Between the long walls of a foosball table, 584 mm apart, stands a short wall with the goal in it; 40,000 are needed a year for dry indoor use. From the middle of its lower edge, the 6 mm playfield has its top at 138 mm and enters the inner face by 5.3 mm, a 30 mm ball must leave through the goal into a box on the outer face that is 175 mm wide inside and open from 56 to 209 mm up, and the keeper's boot sweeps ±120 mm. Each end takes 8 mm dowels, 19 mm deep, at 70 and 180 mm up and 4.8 mm screws, 26 mm deep, at 35 and 213 mm; M6 leg bolts pass at ±253 mm, 26 and 104 mm up, the box's 2.9 × 16 mm screws enter at ±84 mm, 45.5 and 220.5 mm up, and two 3.5 mm scorer screws enter the top edge at ±123.5 mm, through a 1 mm edge band that brings the wall to 238 mm.

Screws and dowels enter the edges, so the board needs thickness round them. In 18 mm MDF an 8.1 mm dowel hole keeps about 5 mm on each side. The board is 584 × 237 mm, faced with PVC foil and routed from its inner face.

The goal is 172 × 52 mm. It fits inside the box's 175 mm and the keeper covers it. The sill lies 2 mm below the field, so the ball rolls off without meeting a step. The top edge leaves 20 mm above a rolling ball. The corners have an 8 mm radius that a router cutter can follow.

The field's groove, 6.6 mm wide and 6 mm deep, runs the full length, which needs no stopped ends because the long walls cover them.

Holes in the edges and the outer face are drilled in a jig. The 2.1 mm pilots for the box stop 3.5 mm short of the inner face, so no screw shows on the playing side.

The model, in FreeCAD:

```python
"""End panel."""

import FreeCAD as App
import Part
from FreeCAD import Vector

WIDTH = 620
PANEL_H = 238
PANEL_T = 18
BAND_T = 1
BOARD_H = PANEL_H - BAND_T
INNER_W = WIDTH - 2 * PANEL_T
FIELD_UP = 138
FIELD_T = 6
GROOVE_W = 6.6
GROOVE_DEEP = 6
GROOVE_UP = FIELD_UP - FIELD_T + GROOVE_W / 2
GOAL_W, GOAL_H, GOAL_R = 172, 52, 8
GOAL_UP = FIELD_UP - 2 + GOAL_H / 2  # the sill lies 2 under the field
END_SCREWS_UP, LEG_BOLTS_UP = (35, 213), (26, 104)
DOWELS_UP = (70, 180)  # they line the grooves up and take the shear off the screws
LEG = 78
LEG_Y = (INNER_W - LEG) / 2
BOX_UP = 133
BOX_SCREWS = [(x, y) for x in (-84, 84) for y in (-87.5, 87.5)]
RAIL_SPAN = 225
POST_SCREW_AT = 11
POST_SCREW_Y = RAIL_SPAN / 2 + POST_SCREW_AT
DOWEL_HOLE = 8.1
DOWEL_IN_END = 19
BOLT_HOLE = 7
PANEL_PILOT, POST_PILOT, BOX_PILOT = (3.5, 30), (2.5, 25), (2.1, 14.5)  # diameter, depth
END_BOLTS = [(s * LEG_Y, y) for s in (-1, 1) for y in LEG_BOLTS_UP]
END_PILOTS = [*[((s * INNER_W / 2, y, PANEL_T / 2), (-s, 0, 0), *PANEL_PILOT) for s in (-1, 1) for y in END_SCREWS_UP],
              *[((s * INNER_W / 2, y, PANEL_T / 2), (-s, 0, 0), DOWEL_HOLE, DOWEL_IN_END) for s in (-1, 1) for y in DOWELS_UP],
              *[((s * POST_SCREW_Y, BOARD_H, PANEL_T / 2), (0, -1, 0), *POST_PILOT) for s in (-1, 1)],
              *[((x, BOX_UP + y, 0), (0, 0, 1), *BOX_PILOT) for x, y in BOX_SCREWS]]  # mouth, way in, diameter, depth


groove = Part.makeBox(INNER_W, GROOVE_W, GROOVE_DEEP,
                      Vector(-INNER_W / 2, GROOVE_UP - GROOVE_W / 2, PANEL_T - GROOVE_DEEP))
goal = Part.makeBox(GOAL_W, GOAL_H, PANEL_T, Vector(-GOAL_W / 2, GOAL_UP - GOAL_H / 2, 0))
corners = [e for e in goal.Edges if abs(e.tangentAt(e.FirstParameter).z) > 0.9]
goal = goal.makeFillet(GOAL_R, corners)

panel = Part.makeBox(INNER_W, BOARD_H, PANEL_T, Vector(-INNER_W / 2, 0, 0))
panel = panel.cut(groove).cut(goal)

for x, y in END_BOLTS:
    panel = panel.cut(Part.makeCylinder(BOLT_HOLE / 2, PANEL_T, Vector(x, y, 0)))

for mouth, way, d, depth in END_PILOTS:
    pilot = Part.makeCylinder(d / 2, depth, Vector(*mouth), Vector(*way))
    panel = panel.cut(pilot)

result = panel
Part.show(result)
```
